- Connects the top of a power chip to a copper foil beside it and carries 16.7 A continuously.
- Datum: foil surface, z 0; y runs from foil toward chip.
- The foil offers y 4.5 to 12. The chip's top is at z 0.2, from y 14 to 27; no bond may come within 1 mm of its edge.
- Between them, from y 13, lies copper at up to 1700 V, which the wire must clear.
- Neighbouring wires run parallel at 1.1 mm pitch.
- A circuit board hangs 6 mm above the foil. Everything is later covered in soft gel.
- The chip's top face is metallised with aluminium, which doesn't take ordinary solder.
- 5.76 million a year.

Aluminium wire can be wedge bonded cold to both the chip's aluminium face and the copper foil, so no solder is needed. The bonder feeds it from a spool and forms each loop in place, which suits millions a year.

The diameter is 0.5 mm. At 16.7 A the free span of about 12.3 mm makes 0.70 W with the aluminium at 125 °C, as on a hot chip, where its resistivity is 4.0e-8 ohm metres. Its middle then runs about 0.70 × 0.0123/(8 × 230 × 0.196e-6) = 24 K above its ends.

Each foot is 1.5 mm long to the corner of its bend, three diameters, and lies flat for 0.95 mm of that, about two diameters. One lies flat at y 8.5 to 9.45 on the foil, the other at y 20.55 to 21.5 near the chip's middle, well inside its edge.

Between them the wire rises at 40 degrees and runs level with its underside 2 mm above the foil. That clears the live copper and the chip's edge, and leaves 3.5 mm below the board. Bends have a middle radius of three diameters.

CAD program (build123d, mm):

```python
"""Power bond wire."""

from math import radians, tan
from build123d import *

CHIP_T = 0.2
WIRE_FOOT, WIRE_R = 3, 3  # in diameters of the wire; the foot is measured to the corner of its bend
WIRE_LOOP, WIRE_RISE = 2, 40
POWER_WIRE = (0.5, 8.5, 21.5)


def wire_path(d, start, end):
    """A bond wire's middle line: a foot on the foil, a loop over the chip's edge, a foot on the chip."""
    low, high, top = d / 2, d / 2 + CHIP_T, d / 2 + WIRE_LOOP
    foot, slope = WIRE_FOOT * d, tan(radians(WIRE_RISE))
    with BuildLine(Plane.YZ) as path:
        FilletPolyline((start, low), (start + foot, low), (start + foot + (top - low) / slope, top),
                       (end - foot - (top - high) / slope, top), (end - foot, high), (end, high), radius=WIRE_R * d)
    return path.wire()


def bond_wire(d, start, end):
    with BuildPart() as wire:
        with BuildSketch(Plane((0, start, d / 2), z_dir=(0, 1, 0))):
            Circle(d / 2)
        sweep(path=wire_path(d, start, end))
    return wire.part


result = bond_wire(*POWER_WIRE)
```
